Between a robot vacuum's dirt bin and its hinged lid we need a seal. Both are clear, hard plastic.

Seen from above, bin and lid share one outline, 177 × 73 mm with corner radii of 4.5 mm. The bin's rim is flat and 1.3 mm wide, flush with that outline. With its latches shut, the lid's flat underside lies 1.45 mm above the rim. The nearest rib on the lid is 6 mm inside the outline.

The blower draws up to 1,800 Pa of suction in the bin. The owner opens the lid by hand after most runs and rinses the bin, so the seal must stay on the lid and spring back. Latch force should stay low. Quantity: 200,000 a year.

The gap is 1.45 mm and the latches are worked by fingers, so the seal has to be soft. I cut a ring from 2 mm closed-cell foam. Shut, it is squeezed by 0.55 mm, about a quarter, which takes up small warps in two long mouldings. Closed cells keep rinsing water out.

The suction helps: 177 × 73 mm at 1,800 Pa pulls the lid down with up to 23 N. The latches only have to start the seal.

The ring follows the common outline and is 3.2 mm wide. The rim needs only 1.3 mm of that; the rest gives the adhesive back a wider hold on the lid, and lets the ring be handled without tearing. It stays clear of the lid's ribs. Adhesive sheet and a steel-rule die make it in one stroke.

The model, in CadQuery:

```python
"""Bin seal. Soft closed-cell foam, which the latches press onto the bin's rim.

It is drawn in its place in the robot: z runs up from the floor, and the bin's rim is at z = 73.
The foam has its free thickness here, so it reaches 0.55 below the rim."""

import cadquery as cq

BIN_X = 88.5
BIN_Y = (-4, 69)
BIN_Z = (37.7, 73)


def bin_plan(wall=0):
    return (
        cq.Sketch()
        .push([(0, (BIN_Y[0] + BIN_Y[1]) / 2)])
        .rect(2 * (BIN_X - wall), BIN_Y[1] - BIN_Y[0] - 2 * wall)
        .reset()
        .vertices()
        .fillet(max(4.5 - wall * 0.7, 1))
        .reset()
    )


SEAL_T = 2
SEAL_SQUEEZE = 0.55
SEAL_WEB = 3.2
BIN_LID_Z = BIN_Z[1] + SEAL_T - SEAL_SQUEEZE

base = cq.Workplane("XY", origin=(0, 0, BIN_LID_Z - SEAL_T))
opening = base.placeSketch(bin_plan(SEAL_WEB)).extrude(SEAL_T, combine=False)
seal = base.placeSketch(bin_plan()).extrude(SEAL_T, combine=False).cut(opening)

result = seal
```
